A linear axis in a packing station needs a lid over its screw and rail. The carriage reaches round the lid with a wing on each side, so the lid is held at its ends only. Y is from the centre line, Z from the mounting wall.

- Span: 1,308 mm between two end plates.
- Seats at both ends: Z 52.5, with tapped M4 holes at Y ±27.5, 5 mm in from each plate.
- Passing underneath: carriage up to Z 49 between Y -33 and -1, nut flange up to Z 50, carriage bridge up to Z 47 elsewhere.
- Passing beside it: wings, from Y ±43 outward.
- Passing over it: a flat tooling plate at Z 62.
- Load: its own weight and knocks from hands and cartons.
- Dry cardboard dust; 500 a year, with other lengths to come.

A lid held only at its ends needs stiffness from its section, and other lengths should cost only a saw cut. I extrude it in 6063-T6 as an arch of 140 mm radius with a 2.5 mm skin, 3.5 mm over the middle 45 mm, and a lip down each side.

It is 80 mm wide, which leaves 3 mm to each wing. The crown is at Z 60, 2 mm under the tooling plate. The lips reach down to Z 48 to narrow the side slots, and still clear the bridge by 1 mm.

Two flat lands at Z 52.5 run inside the arch and rest on the end seats. Counterbores leave 2 mm under the screw heads and keep the heads below the crown. The cover is 0.2 mm short at each end, so it drops in between the plates.

The weak spot is a push at mid-length: the lands pass the nut flange with 2.5 mm. With lips that end at Z 49.5, the section has only about 1,560 mm⁴ against bending toward the wall. Over the 1,298 mm between the screws, 6 N closes that gap if the ends can tilt, and 24 N if the screws hold them rigid. A knock from a hand is harder than either, so such a lid is pushed onto the moving nut. A thicker section doesn't cure that: even a solid bar from Z 52.5 to the crown has only 2,800 mm⁴.

So the lips are the stop. At Z 48 they land on the flat bridge after 1 mm, at Y ±37.5 to ±40, and the lands stay 1.5 mm off the flange. The longer lips bring the section to about 1,940 mm⁴. The lid then lands at 3 N if the ends can tilt and at 12 N if they are rigid, and the bridge takes the rest of the knock.

The last 20 mm of each lip ends at Z 49.5, because the end blocks stand up to Z 49 there. The carriage stops at least 28 mm from the plates, so it never meets the steps. They cost each length four short milled notches, besides the saw cut and the screw holes.

The lips rub on the bridge only while somebody pushes. Their edges get a bonded dry PTFE film, as grease would hold the dust, and I ask the carriage's designer to round the bridge's end edges by 0.5 mm. The lid may bow at most 0.5 mm toward the wall, so that it doesn't rub by itself.

Away from the carriage, the lid has 17 mm to the screw, which takes about 50 N if the ends can tilt and 200 N if they are rigid. A harder knock there can still reach the screw. That, the stop and the wear of the film are to be tested.

CAD program (FreeCAD, mm):

```python
"""Cover."""

import math
import FreeCAD as App
import Part
from FreeCAD import Vector

CLEAR = {3: 3.4, 4: 4.5, 5: 5.5}
BUTTON_SINK = 8
BASE_L = 1308
COVER_W, COVER_TOP, COVER_LIP_Z, COVER_T = 80, 60, 49.5, 2.5
ARCH_R, BAND_W, BAND_H, COVER_EDGE_R = 140, 45, 1, 3.5
COVER_STOP_Z, COVER_STOP_END = 48, 20           # between the end blocks the lips reach lower, to land on the carriage's bridge
COVER_SEAT_Z, COVER_LAND = 52.5, (23, 32)       # lands under the screws
COVER_SCREW_Y, COVER_SCREW_END, COVER_SINK_Z = 27.5, 5, 54.5
COVER_HOLES = [(x, side * COVER_SCREW_Y) for x in (COVER_SCREW_END, BASE_L - COVER_SCREW_END) for side in (1, -1)]
COVER_GAP = 0.2                     # to each end plate


def arch(y, below=0):
    """Height of the cover's arch at y, so far below its outer radius."""
    return COVER_TOP - ARCH_R + math.sqrt((ARCH_R - below) ** 2 - y * y)


def radius_arc(start, end, radius):
    """An arc in the YZ plane from start to end, bulging upwards."""
    chord = end - start
    sagitta = radius - math.sqrt(radius ** 2 - (chord.Length / 2) ** 2)
    up = Vector(0, -chord.z, chord.y) * (math.copysign(1, chord.y) / chord.Length)
    return Part.Arc(start, (start + end) * 0.5 + up * sagitta, end).toShape()


def corner(solid, y, z):
    """The long edges of a symmetric cover at (y, z), and its twin."""
    return [e for e in solid.Edges
            if abs(abs(e.CenterOfMass.y) - y) < 1e-3 and abs(e.CenterOfMass.z - z) < 1e-3]


def cover_body(x0, x1):
    side, band, (land_in, land_out) = COVER_W / 2, BAND_W / 2, COVER_LAND
    inner, skin = side - COVER_T, BAND_H + COVER_T
    rib = land_in - 3

    def half(s):
        """The section's edges on one side, from the band round to the rib."""
        points = [Vector(x0, s * y, z) for y, z in (
            (band, arch(band)),
            (band, arch(band, BAND_H)),
            (side, arch(side, BAND_H)),
            (side, COVER_STOP_Z),
            (inner, COVER_STOP_Z),
            (inner, arch(inner, skin)),
            (land_out, COVER_SEAT_Z),
            (land_in, COVER_SEAT_Z),
            (rib, arch(rib, skin)),
        )]
        radii = {1: ARCH_R - BAND_H, 5: ARCH_R - skin}
        edges = []
        for i, (start, end) in enumerate(zip(points, points[1:])):
            if i in radii:
                edges.append(radius_arc(start, end, radii[i]))
            else:
                edges.append(Part.LineSegment(start, end).toShape())
        return edges

    top = radius_arc(Vector(x0, -band, arch(band)), Vector(x0, band, arch(band)), ARCH_R)
    under = radius_arc(Vector(x0, rib, arch(rib, skin)), Vector(x0, -rib, arch(rib, skin)), ARCH_R - skin)
    section = Part.Face(Part.Wire([top] + half(1) + [under] + half(-1)[::-1]))
    body = section.extrude(Vector(x1 - x0, 0, 0))
    body = body.makeFillet(COVER_EDGE_R, corner(body, side, arch(side, BAND_H)))
    return body.makeFillet(COVER_EDGE_R - COVER_T, corner(body, inner, arch(inner, skin)))


cover = cover_body(COVER_GAP, BASE_L - COVER_GAP)

cutters = []
for x, y in COVER_HOLES:
    cutters.append(Part.makeCylinder(CLEAR[4] / 2, COVER_TOP, Vector(x, y, 0)))
    cutters.append(Part.makeCylinder(BUTTON_SINK / 2, COVER_TOP - COVER_SINK_Z, Vector(x, y, COVER_SINK_Z)))
for x in (0, BASE_L - COVER_STOP_END):      # clears the end blocks
    cutters.append(Part.makeBox(COVER_STOP_END, 2 * COVER_W, COVER_LIP_Z, Vector(x, -COVER_W, 0)))
for cutter in cutters:
    cover = cover.cut(cutter)

result = cover.removeSplitter()
Part.show(result)
```
